A small ducted quadcopter needs this propeller for the two rotors that turn anticlockwise seen from above. It sits under its motor and blows down. Datum: the shaft's lower end, z up.

- Shaft: 1.5 mm, free from z 0 to 5.0, where a 3.6 mm boss on the motor gives a seat. No screw or nut can be fitted.
- The motor's 14 mm face lies at z 5.5.
- Duct: bore 46.8 mm at z -0.3, wider above.
- A battery passes below at z -1.3.
- Lift: 1.3 N, with at most 7 mN m, at about 55,000 rpm.
- It is pulled off and replaced with hand tools, and will strike things.
- 40,000 a year.

Lift within a narrow duct asks for all the diameter there is: 45 mm leaves 0.9 mm at the tip. Three blades share the load. I injection mould them in PA6, which flows into thin sections and bends before it breaks.

- Seen from above, the blade is widest at 13 mm radius, with 7.4 mm. There the blade rises 3.3 mm, a pitch of 2π x 13 x 3.3 / 7.4 = 36 mm.
- Thickness falls from 1.3 mm at the root to 0.65 mm at the tip, to keep mass off the tips. The sections are cambered, with 0.2 mm trailing edges.
- The hub is 5 mm high and fills the free shaft. Thrust presses it against the motor's boss.
- Torque needs 7 / 0.75 = 9.3 N of friction. The bore is 1.45 mm, held between 1.405 and 1.47 mm after the nylon has taken up moisture, so it always grips.
- A chamfer at the top leads the shaft in.

The part in CadQuery (millimetres):

```python
"""Propeller CCW. Turns anticlockwise seen from above; z = 0 is the hub's lower face."""

import cadquery as cq

DRAFT = 1
SHAFT_D = 1.5
LEAD_IN = 0.15
PROP_D, BLADES = 45, 3
HUB_D, HUB_H, HUB_BORE = 4.6, 5, SHAFT_D - 0.05  # push-on bore for a 1.5 shaft, as conditioned
BLADE = ((1.2, -1, 1.3, 1.7, 1.3), (5, -0.9, 4.1, 3, 1.1), (9, -1, 6.1, 3.7, 0.9), (13, -1.4, 6, 3.3, 0.8), (17, -2.1, 4.7, 2.4, 0.7),
         (20, -2.8, 3.1, 1.7, 0.65), (22.8, -3.4, 1.1, 1.1, 0.65))
BLADE_FOOT, TRAILING_T, CAMBER = 0.4, 0.2, 0.06  # the tip is no thinner than the 0.6 wall that the mould fills
AEROFOIL = ((0, 1.2), (0.2, 1.1), (0.8, 1), (0.9, 1.2), (1, 0))  # Bezier points behind the nose: share of the chord, and of the thickness over TRAILING_T


def camber_point(row, along):
    """In y and z, a Bezier point of a blade section's middle line; along is 0 at its nose and 1 at its tail."""
    _, trailing, leading, rise, _ = row
    chord = leading - trailing
    return (leading - along * chord, BLADE_FOOT + (1 - along) * rise + 4 * CAMBER * chord * along * (1 - along))


sections = []
for row in BLADE:
    faces = []
    for side in (1, -1):
        points = [camber_point(row, 0)]
        for along, share in AEROFOIL:
            y, z = camber_point(row, along)
            points.append((y, z + side * (TRAILING_T + share * (row[4] - TRAILING_T)) / 2))
        faces.append(points)
    section = (
        cq.Workplane("YZ", origin=(row[0], 0, 0))
        .bezier(faces[1][::-1])
        .bezier(faces[0])
        .close()
    )
    sections.append(cq.Face.makeFromWires(section.val()).clean().outerWire())

tip = cq.Workplane("XY").cylinder(4 * HUB_H, PROP_D / 2).rotate((0, 0, 0), (0, 0, 1), 180)
blade = cq.Workplane(obj=cq.Solid.makeLoft(sections)).intersect(tip)

propeller = cq.Workplane("XY").circle(HUB_D / 2).extrude(HUB_H, taper=DRAFT)
for i in range(BLADES):
    propeller = propeller.union(blade.rotate((0, 0, 0), (0, 0, 1), i * 360 / BLADES))
propeller = propeller.faces(">Z").workplane(origin=(0, 0, 0)).hole(HUB_BORE)
propeller = propeller.faces(">Z").edges(cq.selectors.RadiusNthSelector(0)).chamfer(2 * LEAD_IN)

result = propeller
```
